The brush deck of our scrubber has a bumper roller at its corner, but the cover there is only 3.1 mm of plastic. This part takes the roller's load past the cover into the steel deck plate.

Datum: the brush axis and the floor; x runs outward to the roller's axis at x 335. The roller pushes at z 103 with up to 600 N, along x or across it. Its bracket lies on the cover's brim and has M6 threads at x 273, y ±28. The deck plate lies on the cover's crown, with M6 bolts at (85, 28.5) and (79, −6.5). The cover's underside is at z 124.9 inside and z 78.9 under the brim. Below turns a wet brush, 63 high at radius 200 and 55 at radius 280, which tilts up to 3° with the floor.

Quantity: 200 a year.

The only free path is under the cover, so the arm follows its underside and clamps the plastic against the plate and the bracket. The cover is then only clamped between them and carries little of a push along the arm. A push across shifts its brim by less than 1 mm before the arm's bolts bear, as the last sum shows.

It is a strip of 5052-H32, 5 mm thick and 96 mm wide, laser-cut, cranked down 46 mm by two bends, and tumbled. The alloy bends well and stands the water without a coating. Its lower run ends at z 73.9, about 11 mm above the level brush. Tilted 3°, the brush rises 14 mm at the bracket's screws and clears their 3.3 mm heads by only about 0.5 mm.

A push along the arm acts 27 mm over its lower run: 600 N gives 16 N m. On 345 mm³ at the bracket's screws that is 46 MPa. A push across it bends the strip on edge, at about 20 MPa. The tight spot is the inner joint: its two bolts, 35 mm apart, take that push as a couple of about 4.3 kN. Plain M6 screws would not hold it: an M6 clamps with about 6 kN, which grips about 1.2 kN through the plastic. From about 170 N the arm would slip in 6.6 mm holes, by up to 6 mm at the bracket, and load the cover. So both bolts are 8 mm shoulder screws with M6 ends and 10 mm shoulders, in 8 mm holes reamed through arm and deck plate together; each arm then stays with its plate. The shoulders reach 1.9 mm into the plate, where 4.3 kN presses with about 280 MPa; a bolt hole in mild steel bears about 400. Their nuts are all-metal M6 flange lock nuts, as plain ones would sink into the plate round the 8 mm holes. The bracket moves less than 1 mm before the shoulders bear. The deck plate's designer is asked for the two 8 mm holes, and the cover's designer for 9 mm holes in the same places.

The model, in CadQuery:

```python
"""Roller arm."""

import math

import cadquery as cq

DECK_Z = 128
COVER = [(328, 30), (300, 82, 14), (254, 82, 8), (240, 102, 10), (208, 108, 8), (194, DECK_Z, 10)]  # radius, z, rounding
COVER_WALL = 3.1  # formed from 4 mm sheet
ROLLER_ARM_SCREWS = [(78, -44), (48, -63)]
ROLLER_ARM_SHOULDER = 8  # these are shoulder screws, in holes reamed through arm and deck plate together
ROLLER_ARM_T = 5
DECK_ROLLER_ANGLE = -48
ROLLER_SCREWS = [(273, -28), (273, 28)]

high, low, r = DECK_Z - COVER_WALL, COVER[1][1] - COVER_WALL, ROLLER_SCREWS[0][0]
t = ROLLER_ARM_T
shift = t * math.tan(math.atan2(high - low, 205 - 150) / 2)  # of the bends, from the upper face to the lower

upper = [(r + 10, low), (205, low), (150, high), (58, high)]
lower = [(58, high - t), (150 - shift, high - t), (205 - shift, low - t), (r + 10, low - t)]
p = cq.Workplane("XZ").polyline(upper + lower).close().extrude(48, both=True)

# bends: inside radius t, outside radius 2 t
for (x, z), radius in [(upper[1], t), (lower[2], 2 * t), (upper[2], 2 * t), (lower[1], t)]:
    p = p.edges("|Y").edges(cq.selectors.NearestToPointSelector((x, 0, z))).fillet(radius)

roller_holes = cq.Workplane("XY").pushPoints(ROLLER_SCREWS).circle(6.6 / 2).extrude(300)
shoulder_holes = (
    cq.Workplane("XY")
    .transformed(rotate=(0, 0, -DECK_ROLLER_ANGLE))
    .pushPoints(ROLLER_ARM_SCREWS)
    .circle(ROLLER_ARM_SHOULDER / 2)
    .extrude(300)
)

result = p.cut(roller_holes).cut(shoulder_holes)
```
